Please draw the folding handle for a tub of hot metal beads. Two of them lift the tub out of its well, so 4,800 are needed a year.

Take the handle's own pivot axis as datum, x towards the tub's near end, z up. The tub is 95 mm wide; its end wall is at x 38 and its rim at z 3.8. One shoulder rivet on each side carries the handle, 2.4 mm across, with 2.3 mm between tub and rivet head. The well's rim lies at z -2.7, under the folded handle. A stop on the tub, 2.6 mm behind the axis, halts the raised handle just past upright.

Folded, it should lie round the end of the tub and offer a finger something to lift. With the tub brim-full each handle carries 7 N at its middle. It reaches 150 °C and is washed and wiped with ethanol.

Stainless strip resists the washing and the heat. It is cut flat by laser and then bent: first the finger tab, then the two arms.

The strip is 1.52 x 4.5 mm. Raised, the cross-piece bends over its thin side under 7 N on a span of 97 mm: 7 x 97 / 4 / 1.73 = 98 MPa, about two thirds of yield, which for 304 stainless is some 150 MPa at 150 °C. Folded, its lower edge lies at z -2.25, just clear of the well's rim.

The arms are 95.8 mm apart inside, 0.4 mm clear of the tub on each side, which leaves another 0.4 mm under the rivet heads. The cross-piece passes 1.5 mm outside the tub's end. Holes of 2.6 mm turn freely on the shoulders, and the arms' ends are round about them so that they clear the stop while turning.

The tab is 12 mm wide and 8 mm long. It curls over the rim and rests there, which also stops the handle when it is folded.

Tab and cross-piece are bare steel and get as hot as the tub: at 150 °C they burn a bare finger at once. A silicone sleeve would be no guard, as it takes up the same heat in the well. So the tub may be lifted only with heat-proof gloves or once it has cooled below 50 °C. Raised, the cross-piece stands some 35 mm above the rim, which leaves room for gloved fingers. The housing's designer is asked for a label of 60 x 25 mm on the deck in front of the well, where the lid never covers it, with the hot-surface sign (ISO 7010 W017) and the words "Over 50 °C, lift the tub with heat-proof gloves"; the manual must say the same.

The part in OpenSCAD (millimetres):

```openscad
// Handle. A folding bail about its pivots; its finger tab lies on the tub's rim.

$fn = 96;

TUB = [151, 95];
STRIP = 1.52;
HANDLE_H = 4.5;
HANDLE_R = 4;
HANDLE_GAP = [1.5, 0.4];
PIVOT_X = 37.5;
RIVET_D = 2;
TAB_W = 12;
TAB_L = 8;

reach = TUB[0] / 2 + HANDLE_GAP[0] - PIVOT_X;
half = TUB[1] / 2 + HANDLE_GAP[1];
top = HANDLE_H / 2;
eps = 0.01;

module rounded_rectangle(x, y, r) {
    offset(r = r)
        square([x - 2 * r, y - 2 * r], center = true);
}

// Strip around the tub, seen from above
module strip() {
    difference() {
        rounded_rectangle(2 * (reach + STRIP), 2 * (half + STRIP), HANDLE_R + STRIP);
        rounded_rectangle(2 * reach, 2 * half, HANDLE_R);
    }
}

// Side view: round ends about the pivots, with the rivet holes
module side() {
    difference() {
        hull() {
            circle(d = HANDLE_H);
            translate([2 * reach, 0])
                circle(d = HANDLE_H);
        }
        circle(r = RIVET_D / 2 + 0.3);
    }
}

// Side view of the finger tab: a quarter bend, then a flat
module tab() {
    translate([reach - STRIP, top]) {
        intersection() {
            difference() {
                circle(r = 2 * STRIP);
                circle(r = STRIP);
            }
            square(TAB_L);
        }
        translate([-(TAB_L - 2 * STRIP), STRIP])
            square([TAB_L - 2 * STRIP, STRIP]);
        // root, sunk into the strip
        translate([STRIP, -eps])
            square([STRIP, eps]);
    }
}

union() {
    intersection() {
        linear_extrude(HANDLE_H + 2 * eps, center = true)
            strip();
        rotate([90, 0, 0])
            linear_extrude(2 * TUB[1], center = true)
                side();
    }
    rotate([90, 0, 0])
        linear_extrude(TAB_W, center = true)
            tab();
}
```
